An air receiver needs its two ends closed, 1200 pieces a year.

- The head is butt welded to a cylindrical shell, 762 mm outside and 750 mm bore. The shell's edge is cut square.
- The weld is made from outside only. A backing ring of 749.8 mm outside diameter, already fixed in the shell, stands 20.5 mm out of its end, and the head slides over it.
- A round pipe coupling of 92 mm diameter passes through the head on the tank's axis and is welded in.
- Pressure inside is 13.8 bar, which pushes the head off with 610 kN. ASME Section VIII, Division 1 applies, with a design stress of 138 MPa and the head's wall counted at 0.7.
- Without the coupling, the head may reach 300 mm beyond the shell's end.

A flat end would have to be about 42 mm thick, and a hemisphere on this bore is 375 mm deep, beyond the 300 mm allowed. A 2:1 dished head reaches only about 230 mm. Its crown radius is 675 mm and its knuckle 127.5 mm, both inside.

The code wall is 1.38 × 750 / (2 × 138 × 0.7) = 5.4 mm. I take 6 mm pressure vessel steel P355, so the draw may thin it by 0.6 mm at most.

At this volume a press tool pays: a disc, cold drawn in one stroke and trimmed. The 93.6 mm hole is pierced afterwards, as drawing would stretch it.

A 38 mm straight skirt slides over the ring, helped by a 0.5 mm chamfer. The rim is then turned to a lip 1.5 mm thick and 3 mm long. The lip butts on the shell, sets the weld's root width and melts into the ring. Outside it the groove opens to 6 mm.

The model, in CadQuery:

```python
"""Head."""

from math import asin, cos, degrees, radians, sin
import cadquery as cq

DIAMETER = 762
WALL = 6  # shell and heads
SKIRT = 38  # straight part of a head
ROOT, LIP, BEVEL = 3, 1.5, 3  # groove of the girth weld: a thin lip on the head's rim sets the root's width, and melts into the ring
LEAD_IN = 0.5  # takes the head over the ring
R_OUT = DIAMETER / 2
R_IN = R_OUT - WALL
CROWN, KNUCKLE = 0.9 * 2 * R_IN, 0.17 * 2 * R_IN  # inside radii of an ASME 2:1 head
CROWN_ANGLE = degrees(asin((R_IN - KNUCKLE) / (CROWN - KNUCKLE)))
CROWN_CENTRE = SKIRT - (CROWN - KNUCKLE) * cos(radians(CROWN_ANGLE))  # from the head's rim
HEAD_HOLE = 92 + 1.6  # cut in the plate


def head_line(out):
    """The head's meridian from rim to pole, so far outside its inner face."""
    angle = radians(CROWN_ANGLE)
    return (
        cq.Workplane("XZ")
        .moveTo(R_IN + out, 0)
        .lineTo(R_IN + out, SKIRT)
        .tangentArcPoint(
            (R_IN - KNUCKLE + (KNUCKLE + out) * sin(angle), SKIRT + (KNUCKLE + out) * cos(angle)),
            relative=False,
        )
        .tangentArcPoint((0, CROWN_CENTRE + CROWN + out), relative=False)
    )


outside = head_line(WALL).lineTo(0, 0).close().revolve(360, (0, 0, 0), (0, 1, 0))
inside = head_line(0).lineTo(0, 0).close().revolve(360, (0, 0, 0), (0, 1, 0))
groove = (
    cq.Workplane("XZ")
    .polyline([(R_OUT, 0), (R_OUT, ROOT + BEVEL), (R_IN + LIP, ROOT), (R_IN + LIP, 0)])
    .close()
    .revolve(360, (0, 0, 0), (0, 1, 0))
)  # weld groove

head = outside.cut(inside).cut(groove)
head = head.faces("<Z").edges(cq.selectors.RadiusNthSelector(0)).chamfer(LEAD_IN)
head = head.faces("<Z").workplane(origin=(0, 0, 0)).hole(HEAD_HOLE)

result = head
```
